The pulldown bar of a gym hangs by its middle from a short sleeve, in which it can roll. Two collars keep it from sliding out sideways. At two per machine we need 2,000 a year.

- Bar: steel tube, 25.4 mm in diameter with a 4 mm wall, chromed. It bends most at this very place, under 1,000 N, so it must be neither welded nor drilled here.
- Sleeve: 36 mm outside, with a plastic bush inside that ends 17.5 mm from the bar's middle. The collar starts at 18 mm.
- The bar may tip by 15 degrees under full load, which pushes 260 N along it against one collar.
- Hands pass close by, so nothing may stick out.
- The collar must come off to replace the bush.

With welding and drilling ruled out, the collar has to grip the bar by friction. It is a plain ring of mild steel, turned and chromed, with one radial M6 set screw. The screw only has to resist 260 N, and it leaves no more than a small mark on the bar.

The bore is 25.6 mm, so the ring slides over the chromed tube with 0.2 mm of play. The outside is 42 mm. That covers the sleeve's 36 mm end, and gives a wall of 8.2 mm. A 6 mm long set screw disappears in it, more than 2 mm below the surface, so no hand can catch on it. The ring's own outer edges would be sharp if left square, just where hands pass, so both are rounded to 1 mm. Its end face is then 40 mm across, and still covers the sleeve.

A length of 14 mm leaves 4 mm of metal on each side of the screw hole, and keeps the ring square on the bar when it is pushed against the bush.

The model, in FreeCAD:

```python
"""Bar collar. Held by a set screw from below, so that the bar has no weld where it bends most.

z runs outward along the bar, from the collar's inner face, 18 mm from the bar's middle; -x is down.
"""

import FreeCAD as App
import Part
from FreeCAD import Vector

BAR = (25.4, 25.4, 2, 12.7)
BAR_COLLAR_L = 14
EDGE_R = 1  # on both outer edges, as hands pass close by


def ring(outside, bore, length):
    """Its outer edges are rounded before it is bored, so that the bore's edges stay square."""
    disc = Part.makeCylinder(outside / 2, length)
    rims = [e for e in disc.Edges if isinstance(e.Curve, Part.Circle)]
    disc = disc.makeFillet(EDGE_R, rims)
    return disc.cut(Part.makeCylinder(bore / 2, length))


screw_hole = Part.makeCylinder(
    6 / 2, 12, Vector(-17 - 12 / 2, 0, BAR_COLLAR_L / 2), Vector(1, 0, 0)
)

result = ring(42, BAR[0] + 0.2, BAR_COLLAR_L).cut(screw_hole)
Part.show(result)
```
